Needed, 60,000 times a year: the upper half of a drone's slide-in battery. In the drone's coordinates, with x = 0 in the middle, it joins an ABS lower half at z = 15.1, whose outline is 31 x 77 mm from y = -2.2 and whose locating ribs stand 1.2 mm above the joint, just inside a 1 mm wall. The bay's roof is at z = 25, and the bay ends at y = 66.7. Under the lid the two cells end at z = 21.6, and they may swell by a seventh of their 15 mm. They begin at y = 9 and are taped to each other and to the lower half. On the upper one lie a soft foam pad, 3 mm thick when free, and a thermistor 0.6 mm thick. An upright board, 0.8 mm thick, has its rear face at y = 4.2 and reaches z = 23.1; half of its USB-C socket, 8.94 mm wide, rises above the joint on the +x side, and the top 2.4 mm of a forward contact socket does too. A charge lamp at x = -6.6 must be visible from the front. Users pull the pack out with two fingers, one on the lid and one on a latch tab, 13 mm wide, under the lower half.

Swelling cells set the height. A seventh of 15 mm is 2.1 mm, and the lid's inner face at z = 23.8 leaves 2.2 mm. With a 1 mm wall the top comes to 24.8, which clears the bay's roof by 0.2 mm.

But the foam and the thermistor lie in that same room. Fully swollen cells leave them less than 0.1 mm: the foam cannot be pressed so thin, and the thermistor is 0.5 mm too thick and would be forced into the cell. Since the lid cannot rise, the pack's designer is asked to move both: the thermistor onto the upper cell's front end, beside the tabs, where it takes 0.6 of the 4.8 mm that is free behind the board, and the foam out altogether, as tape holds the cells. The lid's inner face stays flat over them.

It is moulded in ABS, like the lower half, so that the two can be welded ultrasonically and the pack stays shut. A flat joint melts unevenly and may not hold, so the rim has a pointed bead along its middle, 0.3 mm high, 0.6 mm wide at its foot and 0.04 mm at its point, interrupted only at the openings. In the weld it spreads over the 1 mm wall into a film of at most 0.1 mm, which still leaves 0.1 mm under the bay's roof.

Half openings in the rim take the upper parts of both sockets, and a small notch in the front wall shows the lamp. Since all of them start at the joint, the mould needs no slides. Two pairs of ribs hold the board's upper end, with 0.2 mm of room on each side at the joint and 0.13 mm at the board's top.

For the fingers there are three low ribs across the top and three on each side. They stand 0.6 mm proud, more than the bay's clearance, so all sit behind y = 67, outside the bay. Outer edges rounded to 1.5 mm lead the pack in.

The model, in build123d:

```python
"""Battery lid."""

import math
from functools import cache
from build123d import *

WALL = 1.2
DRAFT = 1.0
FINE_DRAFT = 0.6
CORNER_R = WALL / 2
SHUT_OFF = 3  # lean of an opening's edges, where steel shuts on steel
PACK_Y = -2.2
PACK_Z = 5.6
PACK = (31, 77, 19.2)
PACK_WALL = 1.0
PACK_CORNER_R, PACK_EDGE_R = 1.8, 1.5 * PACK_WALL
PACK_SPLIT = 15.1
BEAD_H = 0.3  # the welding bead, twice as wide at its foot
CONTACT_Z = 14.5
PACK_BOARD = (28, 16, 0.8)
PACK_BOARD_Y = 4.2
GRIP_RIBS = (68.2, 70.2, 72.2)
GRIP_H = 0.6
GRIP_REACH = 7.5
USB = (8.94, 3.2, 6.8)
CHARGE_LAMP_X = -6.6
TONGUE_HALF = 6.5
SIDES = (1, -1)


def slope(angle):
    return math.tan(math.radians(angle))


def sided(points, side):
    return [(side * p[0], *p[1:]) for p in points]


def oblong(x0, x1, y0, y1, r=0):
    return [(x0, y0, r), (x1, y0, r), (x1, y1, r), (x0, y1, r)]


def outline(points, z=0.0, inset=0.0):
    """A closed wire through corners (x, y) or (x, y, radius), set in by inset."""
    if sum(a[0] * b[1] - a[1] * b[0] for a, b in zip(points, [*points[1:], points[0]])) < 0:
        points = points[::-1]
    spots, corners = [Vector(p[0], p[1], z) for p in points], []
    for k, p in enumerate(points):
        a, b = (spots[k] - spots[k - 1]).normalized(), (spots[(k + 1) % len(spots)] - spots[k]).normalized()
        corner = spots[k] + Vector(-a.Y - b.Y, a.X + b.X) * (inset / (1 + a.dot(b)))
        turn = math.atan2(a.cross(b).Z, a.dot(b))
        if len(p) > 2 and p[2]:
            r = max(p[2] - math.copysign(1, turn) * inset, 0.2)
            reach = r * math.tan(abs(turn) / 2)
            corners.append((corner - a * reach, corner + (b - a).normalized() * (math.hypot(r, reach) - r), corner + b * reach))
        else:
            corners.append((corner,))
    edges = []
    for here, after in zip(corners, [*corners[1:], corners[0]]):
        edges += [Edge.make_three_point_arc(*here)] if len(here) == 3 else []
        edges.append(Edge.make_line(here[-1], after[0]))
    return Wire(edges)


def slab(points, z0, z1, draft=DRAFT, inset=0.0):
    """An outline drawn from z0 to z1, narrowing by the draft on its way."""
    with BuildPart() as feature:
        with BuildSketch(Plane.XY.offset(z0)):
            add(Face(outline(points, inset=inset)))
        if draft:
            with BuildSketch(Plane.XY.offset(z1)):
                add(Face(outline(points, inset=inset + abs(z1 - z0) * slope(draft))))
            loft(ruled=True)
        else:
            extrude(amount=z1 - z0)
    return feature.solid()


def fore(shape):
    """Stands a shape up: its y becomes the height and its z points forward."""
    return Plane.XZ * shape


def one(shape):
    return max(shape.solids(), key=lambda solid: solid.volume)


def rounded(shape, way, radius=CORNER_R):
    """A block or room with the edges round its top (1) or its bottom (-1) rounded."""
    solid = one(shape)
    return solid.fillet(radius, solid.faces().sort_by(Axis.Z)[-1 if way > 0 else 0].edges())


def pack_half(way, inset=0.0):
    """The battery's case above its parting (1) or below it (-1); its round edges keep the wall even and lead it into the bay."""
    wide, long, high = PACK
    plan, face = oblong(-wide / 2, wide / 2, PACK_Y, PACK_Y + long, PACK_CORNER_R), PACK_Z + high * (way > 0)
    return rounded(slab(plan, PACK_SPLIT - way * inset, face - way * inset, FINE_DRAFT, inset), way, PACK_EDGE_R - inset)


def pack_bead():
    """A pointed bead along the middle of the lid's rim, which melts first in the ultrasonic weld."""
    plan, middle = oblong(-PACK[0] / 2, PACK[0] / 2, PACK_Y, PACK_Y + PACK[1], PACK_CORNER_R), PACK_WALL / 2
    # From a point 0.04 wide, so that the flanks never meet, both spread upward and end within the wall
    outside, inside = (slab(plan, PACK_SPLIT - BEAD_H, PACK_SPLIT + 0.1, way * 43, middle + way * 0.02) for way in (-1, 1))
    return outside - inside


def pack_mouth():
    return fore(slab(oblong(-5.2, 5.2, CONTACT_Z - 3.2, CONTACT_Z + 3.2), -PACK_Y + 1, -PACK_Y - 2, 0))


def pack_notches(way):
    """Half the opening for the charging socket, and in the lid a peephole for the charge lamp."""
    wide, high, _ = USB
    face, start = PACK_BOARD_Y - PACK_BOARD[2], PACK_SPLIT - way * (BEAD_H + 0.1)  # through the bead too
    socket = slab(oblong(12, 17, face - high - 0.1, face + 0.1), PACK_SPLIT + way * (wide / 2 + 0.15), start, -SHUT_OFF)
    lamp = slab(oblong(CHARGE_LAMP_X - 0.5, CHARGE_LAMP_X + 0.5, PACK_Y - 1, PACK_Y + 2), PACK_SPLIT + 1.2, start, -SHUT_OFF)
    return [socket, lamp] if way > 0 else [socket]


def pack_slots(z0, z1):
    """Ribs that hold the board."""
    return [slab(sided(oblong(12.8, 14.9, y, y + 0.9), side), z0, z1, -0.5) for side in SIDES
            for y in (PACK_BOARD_Y - PACK_BOARD[2] - 1.1, PACK_BOARD_Y + 0.2)]


def pack_grips(way):
    """Ribs on the sides, behind the tail."""
    half = PACK[0] / 2
    return [slab(sided(oblong(half - 0.6, half + GRIP_H, y - 0.5, y + 0.5), side), PACK_SPLIT, PACK_SPLIT + way * GRIP_REACH, FINE_DRAFT)
            for side in SIDES for y in GRIP_RIBS]


def grip_rib(y, z, way):
    """A rib across the latch's tab (-1) or the lid (1), between which thumb and finger pinch."""
    return slab(oblong(0.5 - TONGUE_HALF, TONGUE_HALF - 0.5, y - 0.7, y + 0.7), z - way * 0.2, z + way * GRIP_H, 20)


@cache
def make_battery_lid():
    """Upper half of the pack."""
    top = PACK_Z + PACK[2]
    with BuildPart() as lid:
        add(pack_half(1) - pack_half(1, PACK_WALL))
        add([*pack_slots(PACK_SPLIT, top - 0.6), *pack_grips(1), *(grip_rib(y, top, 1) for y in GRIP_RIBS), pack_bead()])
        add([pack_mouth(), *pack_notches(1)], mode=Mode.SUBTRACT)
    return lid.part


result = make_battery_lid()
```
